- Top end of the bar that pulls tool collets into a milling spindle. The operator turns it with a spanner.
- Datum: the spindle's top face on its axis; heights upward, mm.
- Drawbar: its plain upper end is 10.04 across, from 4 to 32, with a 4 cross hole at 20 for an unhardened dowel 4 x 20.
- Washer on the spindle: 23 across, top at 4. The head pulls against it.
- It stands in a spinning sleeve with a 29 bore; a fixed cap around this ends at 56. The spanner must reach the head above the cap with the spindle raised.
- Spanner: 19 across flats, as the shop already has.
- Load: 10 kN of pull and about 22 N m when tightening; knocked with a mallet to free the tool.
- One per machine, 2,500 a year.

The head must pass 10 kN from the washer to a plain bar end, and survive a mallet. I turn it from 42CrMo4.

The body is 22.5 mm across, which covers nearly all of the washer and clears the 29 mm sleeve. It rises to 62 mm, 6 mm above the cap, and there a 19 mm hexagon starts. The hexagon is 24 mm tall, so a socket or ring spanner sits fully on it, and its top at 86 mm takes the mallet. Sharp edges there would spread over the flats under the mallet until the spanner no longer goes on. So the top has a 30° bevel, turned down to 17 mm across as on a bolt head: the struck edge lies 1 mm inside the flats, and the corners lose only 1.4 mm of their height.

A 10 mm bore, reaching to 34 mm, presses onto the bar's 10.04 mm end over 28 mm. With 0.04 mm of interference the pressure is about 330 MPa, so the joint grips with 330 x 880 mm² x 0.12 = 35 kN, well over the pull. The same grip holds about 170 N m of torque.

A 4 mm cross hole at 20 mm takes a pin through head and bar. It is a second safeguard if the press fit ever works loose, but only with a hardened pin: the full pull puts 10,000 / (2 x 12.6 mm²) = 400 MPa of shear on it, which the unhardened dowel can't be relied on to hold. The dowel must be changed for a hardened one of the same size.

CAD program (build123d, mm):

```python
"""Drawbar head."""

from math import acos, cos, pi, radians, sin, tan
from build123d import *

X, Y, Z, ORIGIN = Vector(1, 0, 0), Vector(0, 1, 0), Vector(0, 0, 1), (0, 0, 0)
ADD = Mode.ADD
CUT = Mode.SUBTRACT


def polar(r, angle):
    return r * cos(radians(angle)), r * sin(radians(angle))


def circle_of(d, count, start=0):
    return [polar(d / 2, start + 360 * k / count) for k in range(count)]


SPINDLE_TOP = 400
DRAWBAR_TOP = 486


def plane(origin=ORIGIN, way=Z, across=None):
    """A plane that looks along way; its x lies along across, or else along x (along y if way is x)."""
    if across is None:
        across = Y if abs(way.X) > 0.99 else X - way * way.X
    return Plane(origin, across, way)


def at(origin=ORIGIN, way=Z, across=None):
    return plane(origin, way, across).location


def outline(points):
    """A sketch through corners (u, v) or (u, v, radius)."""
    spots, turns = [Vector(p[0], p[1]) for p in points], []
    for k, p in enumerate(points):
        here = spots[k]
        if len(p) < 3 or not p[2]:
            turns.append([here])
            continue
        back, on = (spots[k - 1] - here).normalized(), (spots[(k + 1) % len(spots)] - here).normalized()
        half = acos(back.dot(on)) / 2
        turns.append([here + back * (p[2] / tan(half)), here + (back + on).normalized() * (p[2] / sin(half) - p[2]), here + on * (p[2] / tan(half))])
    edges = []
    for turn, following in zip(turns, turns[1:] + turns[:1]):
        if len(turn) == 3:
            edges.append(Edge.make_three_point_arc(*turn))
        if (turn[-1] - following[0]).length > 1e-6:
            edges.append(Edge.make_line(turn[-1], following[0]))
    return Face(Wire(edges))


def across(axis, sketch, level):
    """The sketch set square to an axis; u and v are y, z across X; x, z across Y; x, y across Z."""
    face = outline(sketch) if isinstance(sketch, list) else sketch
    return Pos(axis * level) * ((Plane.YZ if axis == X else Plane.XZ if axis == Y else Plane.XY) * face)


def prism(axis, sketch, ends, mode=ADD):
    extrude(across(axis, sketch, min(ends)), abs(ends[1] - ends[0]), dir=axis, mode=mode)


def boss(places, way, d, length, mode=ADD):
    with Locations(*[at(p, way) for p in (places if isinstance(places, list) else [places])]):
        Cylinder(d / 2, length, align=(Align.CENTER, Align.CENTER, Align.MIN), mode=mode)


def bore(places, way, d, depth):
    boss(places, way, d, depth, CUT)


def turned(profile, origin=ORIGIN, way=Z, mode=ADD):
    """Revolves corners (r, z) or (r, z, radius)."""
    revolve(at(origin, way) * (Plane.XZ * outline(profile)), Axis(origin, way), mode=mode)


def stepped(start, *steps, hole=0, edge=0.5):
    """A shaft or sleeve along z from start, by (diameter, end) steps, with both ends chamfered."""
    profile, z = [], start
    for d, end in steps:
        profile += [(d / 2, z), (d / 2, end)]
        z = end
    (r0, _), (r1, _) = profile[0], profile[-1]
    if edge:
        profile = [(r0 - edge, start), (r0, start + edge), *profile[1:-1], (r1, z - edge), (r1 - edge, z)]
    turned([(hole / 2, start), *profile, (hole / 2, z)])


def hexagon(flats, ends, mode=ADD):
    prism(Z, circle_of(flats / cos(pi / 6), 6), ends, mode)


DRAWBAR_SOCKET = 34
DRAWBAR_PIN = 20

top = DRAWBAR_TOP - SPINDLE_TOP
with BuildPart() as p:
    stepped(4, (22.5, top - 24), edge=0)
    hexagon(19, (top - 24, top))
    turned([(12, top - 3.5 * tan(radians(30))), (12, top), (8.5, top)], mode=CUT)  # the mallet strikes inside the flats
    bore(ORIGIN, Z, 10, DRAWBAR_SOCKET)
    bore((-12, 0, DRAWBAR_PIN), X, 4, 24)

result = p.part
```
